- Joins a toy's tilting head to its body, with a pivot at each end set by hand.
- Datum: the lower pivot. Folded, the upper one lies 26.3 mm ahead and 13.5 mm above.
- At each pivot: a steel pin, 2 mm in diameter, fixed in a fork. The fork's slot is 4.08 mm wide at the pin and narrows to 4.00 mm at its floor, which is 3.7 mm from the pin's centre.
- An O-ring, 2.5 mm bore and 1.2 mm cord, goes round each pin. Squeezed by about a quarter against one cheek, it must hold the head's 4.5 mN m.
- A slot 4.8 mm wide in the cover above stops the raised link 7.7 mm from the lower pivot.
- Load: a 10 N finger at the upper pivot against that stop.
- Dry, in sunlight. 100,000 a year.

The two pivots are √(26.3² + 13.5²) = 29.6 mm apart. The link is a flat bar, 3.9 mm thick, which leaves 0.18 mm of play in the forks at the pins. Eyes of 7 mm clear the forks' floors by 0.2 mm.

The slots' taper sets that thickness. A link of 4 mm would have 0.08 mm at the pins, but less than 0.01 mm at the eyes' rims, 3.5 mm from the pins. One moulded 0.05 mm too thick would jam before its holes meet the pins. At 3.9 mm the link has 0.1 mm at the rims.

Against its stop the finger bends it over 29.6 − 7.7 = 21.9 mm, so 219 N mm. At 6 mm wide, allowing for the shallow grooves in both faces, that is about 9.5 MPa, low for ABS.

Each eye has a round recess in one face, 5.1 mm across and 0.7 mm deep. With the play, the ring is pressed from 1.2 to 0.88 mm, about a quarter. The pin holes are 2.1 mm, countersunk so that a pin finds its way in. The piece is symmetrical enough to part in its middle plane, and the gate is on the lower eye.

The model, in build123d:

```python
"""Neck link, drawn flat: the lower eye is at the origin, the upper one on +x. Each eye turns on a steel pin. An O-ring in its face, squeezed against the fork's cheek, keeps the head where it is set"""

from math import hypot
from build123d import *

SLIP = 0.1
LEAD = 0.3
BODY_TOP = 48
COVER_REAR = 47.5
COVER_WALL = 1.5
FOOT_BACK = 3.6
FOOT_DEPTH = 6
NECK_PIVOT = (COVER_REAR - COVER_WALL - SLIP - FOOT_BACK, BODY_TOP + FOOT_DEPTH)
HEAD_PIVOT = (16, 67.5)
LINK_L = hypot(HEAD_PIVOT[0] - NECK_PIVOT[0], HEAD_PIVOT[1] - NECK_PIVOT[1])
LINK_W = 6
LINK_T = 3.9  # the forks' slots narrow to 4 at their floors
LINK_EYE_D = 7
NECK_PIN_D = 2
RING_CORD, NECK_RING_D, NECK_GLAND_DEPTH = 1.2, 2.5, 0.7  # O-rings give the hand-set joints their friction

eyes = (0, 0), (LINK_L, 0)
with BuildPart() as link:
    with BuildSketch():
        with Locations((LINK_L / 2, 0)):
            Rectangle(LINK_L, LINK_W)
        with Locations(eyes):
            Circle(LINK_EYE_D / 2)
    extrude(amount=LINK_T / 2, both=True)
    with BuildSketch(Plane.XY.offset(LINK_T / 2), Plane.XY.offset(-LINK_T / 2)):
        with Locations((LINK_L / 2, 0)):
            SlotOverall(LINK_L - LINK_EYE_D - 1, 2.2)
    extrude(amount=0.5, both=True, mode=Mode.SUBTRACT)
    with Locations(Plane.XY.offset(LINK_T / 2)), Locations(eyes):
        Hole(NECK_RING_D / 2 + RING_CORD + SLIP, NECK_GLAND_DEPTH)
        with Locations((0, 0, -NECK_GLAND_DEPTH)):
            CounterSinkHole((NECK_PIN_D + SLIP) / 2, NECK_PIN_D / 2 + LEAD, LINK_T, 90)

result = link.part
```
